Two opposed flaps form the valve at the neck of a pool cleaner's debris bag: rising water opens them, and they must fall shut by themselves so that nothing drops out when the bag is lifted away. Measured from the neck's axis at hinge height, each turns in a pocket 30 mm out that takes a pin 2.6 mm across and up to 22.8 mm long, with a 12.4 mm gap in the middle for the arm. They close on a flat seat 1.3 mm below, whose opening has a 26.8 mm radius with flats 24.3 mm from the axis on the hinge sides, and swing up to 62° inside a 66.8 mm bore. Leaves, nuts and sand pass in chlorinated water; 40,000 a year.

Falling shut under water needs a material that sinks. Acetal, at 1.4 times the density of water, does, while polyethylene would float open. It also turns freely on its own pin without grease.

Each flap is half of a shallow cone, 28 mm in radius and 18 mm high. The cone stiffens a wall of only 1.6 mm, so the flow can lift it. The rim laps the seat by 1.2 mm, and the two halves leave a 0.6 mm slit, through which some fine sand can fall.

The 2.6 × 22 mm pin is moulded on, with a 12 mm knuckle. When the flap opens, its apex meets the bore at 62°. The centre of mass is then still about 3 mm on the axis side of the hinge, so in an upright bag the flap drops back when the flow stops.

The mould parts through the pin, and one cavity makes both flaps.

CAD program (FreeCAD, mm):

```python
"""Debris flap. Half of a cone about the neck's axis, with z = 0 at its hinge."""

import FreeCAD as App
import Part
from FreeCAD import Vector

FLAP_R = 28
FLAP_H = 18
FLAP_WALL = 1.5
FLAP_HINGE = 30
FLAP_PIN = 2.6
FLAP_CHORD = 25.5
FLAP_SLIT = 0.6
KNUCKLE_W = 12
HINGE_L = 22


def flap_cone(inset=0.0):
    radius = FLAP_R - 1.4 * inset
    bottom = -FLAP_PIN / 2
    shoulder = -0.3 * inset
    up = Vector(0, 0, 1)
    rim = Part.makeCylinder(radius, shoulder - bottom, Vector(0, 0, bottom), up, 180)
    slope = Part.makeCone(radius, 4 - 0.4 * inset, FLAP_H - inset - shoulder, Vector(0, 0, shoulder), up, 180)
    cone = rim.fuse(slope).removeSplitter()
    # The half on the +x side
    cone.rotate(Vector(0, 0, 0), up, -90)

    # The chord's wall leans by one degree of draft
    chord = FLAP_CHORD - inset
    size = 3 * FLAP_R
    beyond = Part.makeBox(size, size, size, Vector(chord, -size / 2, -size / 2))
    beyond.rotate(Vector(chord, 0, 0), Vector(0, 1, 0), -1)
    return cone.cut(beyond)


pin = Part.makeCylinder(FLAP_PIN / 2, HINGE_L, Vector(FLAP_HINGE, -HINGE_L / 2, 0), Vector(0, 1, 0))
knuckle_l = FLAP_HINGE - FLAP_CHORD + 0.5
knuckle = Part.makeBox(knuckle_l, KNUCKLE_W, FLAP_PIN,
                       Vector(FLAP_HINGE - knuckle_l, -KNUCKLE_W / 2, -FLAP_PIN / 2))

flap = flap_cone().multiFuse([pin, knuckle]).removeSplitter()
flap = flap.cut(flap_cone(FLAP_WALL))

slit = Part.makeBox(FLAP_R + FLAP_SLIT / 2, 3 * FLAP_R, 3 * FLAP_R,
                    Vector(-FLAP_R, -1.5 * FLAP_R, -1.5 * FLAP_R))
flap = flap.cut(slit).removeSplitter()

result = flap
Part.show(result)
```
